Cartridge that carries a paddle rotor's 8 mm shaft through the wall of a floating robot. Origin: its inner end on the shaft's axis, z outward, mm.

- Robot's wall: bore 19 H8 from z 0 to its outer face at z 24; three 2.2 tapping screws on a 24 circle; a clear recess 31 across outside.
- Bearings: two, 8 x 16 x 5, centres 20 apart, the inner one flush with z 0. Outer rings are pressed in.
- Lip seal 8 x 16 x 5, outboard of the bearings.
- V-ring, 3 long when fitted, backed by the rotor's hub at z 35. It runs on a plate 17.8 x 0.5, and silt should not get at it easily.
- O-ring 16.5 x 1.5 against the wall's bore.
- A 35 N sideways knock at radius 79 on the rotor.
- Muddy water; IP67 inside. 40 a year.

Two bearing seats, a seal seat and a spigot must share one axis, so this is a turned part. Aluminium 6061 is anodised against the mud, with the seats masked.

The knock gives 35 N x 79 mm = 2.8 N·m, or about 140 N on each bearing 20 mm apart. A 15 mm long shoulder, 14.2 mm in the bore, sets that distance. The bearings go in from both ends, so it is turned in two set-ups. Their seats are 15.985 mm for the press fit.

The O-ring groove lies over the shoulder, where 1.25 mm of wall remains; over a bearing seat only 0.35 would. Its 16.7 mm floor squeezes the cord by 23%.

The flange is 30 mm across and 10 thick, and ends at z 34, 1 mm short of the hub. A recess 18 mm across and 2.5 deep in its face holds the wear plate and shrouds the V-ring. The three screw heads are sunk clear of the rotor.

CAD program (FreeCAD, mm):

```python
"""Bearing housing. From its inner end: spigot with O-ring groove, then the flange; inside, two bearing seats, the lip seal's, and the recess that shrouds the V-ring."""

import math
import FreeCAD as App
import Part
from FreeCAD import Vector

TAP_CLEAR = 2.5
SLIP = 0.03
EDGE = 0.3
BEARING_D = 16
BEARING_W = 5
BEARING_GAP = 15
SEAT_D = BEARING_D - 0.015  # the bearings' seats, N7
HOUSING_D = 30
HOUSING_FLANGE = 10
HOUSING_L = 34
HOUSING_SPIGOT, HOUSING_BORE, HOUSING_RECESS, SEAL_D, SEAL_W = 19, 14.2, (18, 2.5), 16, 5
RING_GROOVE = (16.7, 2)
RING_Z = 15.5
HOUSING_CIRCLE = 24
HOUSING_WELL = (4.5, 2.2)
SEAL_DEPTH = HOUSING_RECESS[1] + SEAL_W
HOUSING_PLACES = [(HOUSING_CIRCLE / 2 * math.cos(a), HOUSING_CIRCLE / 2 * math.sin(a)) for a in map(math.radians, (90, 210, 330))]
HOUSING_NECK = HOUSING_L - HOUSING_FLANGE
SPIGOT_R = HOUSING_SPIGOT / 2 - SLIP

seat, seal, recess, land, floor = SEAT_D / 2, SEAL_D / 2, HOUSING_RECESS[0] / 2, HOUSING_L - HOUSING_RECESS[1], HOUSING_L - SEAL_DEPTH
outside = [(SPIGOT_R - 0.5, 0), (SPIGOT_R, 0.5), (SPIGOT_R, RING_Z - RING_GROOVE[1] / 2), (RING_GROOVE[0] / 2, RING_Z - RING_GROOVE[1] / 2),
           (RING_GROOVE[0] / 2, RING_Z + RING_GROOVE[1] / 2), (SPIGOT_R, RING_Z + RING_GROOVE[1] / 2), (SPIGOT_R, HOUSING_NECK),
           (HOUSING_D / 2, HOUSING_NECK), (HOUSING_D / 2, HOUSING_L - 0.5), (HOUSING_D / 2 - 0.5, HOUSING_L)]
inside = [(recess, HOUSING_L), (recess, land), (seal + EDGE, land), (seal, land - 1), (seal, floor), (seat, floor - EDGE), (seat, BEARING_W + BEARING_GAP),
          (HOUSING_BORE / 2, BEARING_W + BEARING_GAP), (HOUSING_BORE / 2, BEARING_W), (seat, BEARING_W), (seat, EDGE), (seat + EDGE, 0)]
points = [Vector(r, 0, z) for r, z in outside + inside]
profile = Part.Face(Part.makePolygon(points + points[:1]))
housing = profile.revolve(Vector(0, 0, 0), Vector(0, 0, 1), 360)
for x, y in HOUSING_PLACES:
    hole = Part.makeCylinder(TAP_CLEAR / 2, HOUSING_FLANGE, Vector(x, y, HOUSING_NECK))
    well = Part.makeCylinder(HOUSING_WELL[0] / 2, HOUSING_WELL[1], Vector(x, y, HOUSING_L - HOUSING_WELL[1]))
    housing = housing.cut(hole).cut(well)

result = housing
Part.show(result)
```
